- Sits between a stool's leg and the level footring that passes outside it, and carries the ring.
- Both are 25.4 mm round tubes. Their centre lines cross 27.4 mm apart, measured along an M6 bolt that clamps ring, saddle and leg together.
- The leg leans 6° from vertical and the bolt is square to it. The ring curves at a radius of 207 mm about the stool's axis.
- The leg has a 4 mm hole in its 1.5 mm wall, 9 mm above the bolt.
- Assembly: four of these must stay on their legs by themselves while the ring is lowered over them from above.
- Load: 900 N down from the ring; 2.9 kN of bolt clamp.
- Visible, and wiped wet.
- 8,000 a year.

Two crossed hollows, a ledge and a peg in one small piece suit a zinc die casting, and 8,000 a year pays for the die. It is tumbled and plated, as it shows.

The tubes leave 2 mm between them at the bolt, so that is the thickness there. The body is 20 mm wide and hollowed on one face for the leg. The other face is hollowed for the ring but left open upward: the ring comes down past it and lands on the ledge below. The ledge only cups the ring's lower inner side, so the bolt must keep the ring on it.

A 3.8 mm peg, 4 mm long, hangs the saddle in the leg's hole and stops it turning. If the clamp gave no friction, the peg would take the whole 900 N at 79 MPa in shear.

The die parts midway between the hollows, with 2° of draft each way, and the peg lies along the pull.

The part in CadQuery (millimetres):

```python
"""Ring saddle. Hollowed for a leg along x and hung in it by a peg; the ledge for the footring is open upward.

Up the leg is +x, and z points outward along the bolt; the origin is on the bolt's axis, at the outer face of the leg.
"""

from math import cos, radians, sin, tan
import cadquery as cq

tube_d = 25.4
tube_r = tube_d / 2
m6_hole = 6.6
cast_play = 0.2  # of the peg in its hole
leg_lean = 6
ring_r = 207
ring_z = 284
ledge_w, ledge_t, ledge_run = 20, 2, 3  # the ring drops on to the ledge of a saddle on each leg, where a press would dent the leg
peg_hole, peg_x, peg_l = 4, 9, 4  # each saddle hangs in its leg by a peg above the bolt
leg_up = cq.Vector(-sin(radians(leg_lean)), 0, cos(radians(leg_lean)))
leg_out = cq.Vector(leg_up.z, 0, -leg_up.x)
ring_point = cq.Vector(ring_r, 0, ring_z)
ledge = cq.Plane(origin=ring_point - leg_out * (tube_r + ledge_t), xDir=leg_up, normal=leg_out)

# the axis of the footring, as seen from the saddle
axis_start = ledge.toLocalCoords(cq.Vector(0, 0, 0))
axis_end = ledge.toLocalCoords(cq.Vector(0, 0, ring_z))

leg = cq.Workplane("YZ", origin=(0, 0, -tube_r)).circle(tube_r).extrude(ledge_w, both=True)
ring = (
    cq.Workplane("XZ")
    .pushPoints([(tube_r, ledge_t + tube_r)])
    .slot2D(2 * tube_d, tube_d)
    .revolve(360, (axis_start.x, axis_start.z), (axis_end.x, axis_end.z))
)
bolt_hole = (
    cq.Workplane("XY", origin=(0, 0, ledge_t / 2))
    .circle(m6_hole / 2)
    .extrude(ledge_w / 3, both=True, taper=-2)
)

# the peg is rooted in the middle of the ledge and has its nominal size at z = 0
peg = (
    cq.Workplane("XY", origin=(peg_x, 0, ledge_t / 2))
    .circle((peg_hole - cast_play) / 2 + ledge_t / 2 * tan(radians(1)))
    .extrude(-(peg_l + ledge_t / 2), taper=1)
)

result = (
    cq.Workplane("XY", origin=(0, 0, ledge_t / 2))
    .pushPoints([(ledge_run / 2, 0)])
    .slot2D(ledge_run + ledge_w, ledge_w)
    .extrude(ledge_w / 3, both=True, taper=2)
    .cut(bolt_hole)
    .cut(leg)
    .cut(ring)
    .union(peg)
)
```
